An excavator's cab door is a flat 6.35 mm steel plate with two large windows. It needs stiffening on its inside in three places, with the same part in each.

Positions are from the cab's datum, x forward and z up, in mm:
- a level strip 75 high between the windows, with its middle at z = 1,102 and the door opening's front edge at x = 670;
- along the lower window's sloping edge, which falls forward at 38°;
- near the bottom, at z = 260, where the opening runs from x = −55 to 520.

The part has to pass through the opening when the door shuts, and mustn't show behind the glass. Someone may lean on the door with 500 N.

The narrowest place decides the width. In the 75 mm strip, a 25 mm square tube leaves about 25 mm to the glass opening on each side.

A tube with a 2 mm wall and rounded corners has a second moment of 14,800 mm⁴. The strip of door plate has 75 × 6.35³ / 12 = 1,600, so the rib makes it more than ten times stiffer for 0.7 kg. The shut door bears on the opening's edges, which at the upper rib are 725 mm apart, from x = −55 to 670. With 500 N in the middle, bending is 500 × 725 / 4 = 91 N m, or 76 MPa in the rib. Centred there, the rib leaves 122 mm to the opening's edge at each end, where the bare strip takes 31 N m, or 61 MPa. Both are far below the 355 MPa at which the steel yields.

The bottom place limits the length, with 575 mm of opening. At 480 the rib fits there with room at both ends, and it fits the other two as well. So all three are one saw length of S355 tube with square ends, welded to the plate.

The part in CadQuery (millimetres):

```python
"""Door rib, stood on end: its length runs up z from 0, with the section's middle on the z axis. The cab's datum isn't used here."""

import cadquery as cq

DOOR_RIB = (25, 2, 480)


def box(wide, high, radius, long):
    return cq.Workplane("XY").rect(wide, high).extrude(long).edges("|Z").fillet(radius)


size, wall, long = DOOR_RIB
rib = box(size, size, 2 * wall, long).cut(box(size - 2 * wall, size - 2 * wall, wall, long))

result = rib
```
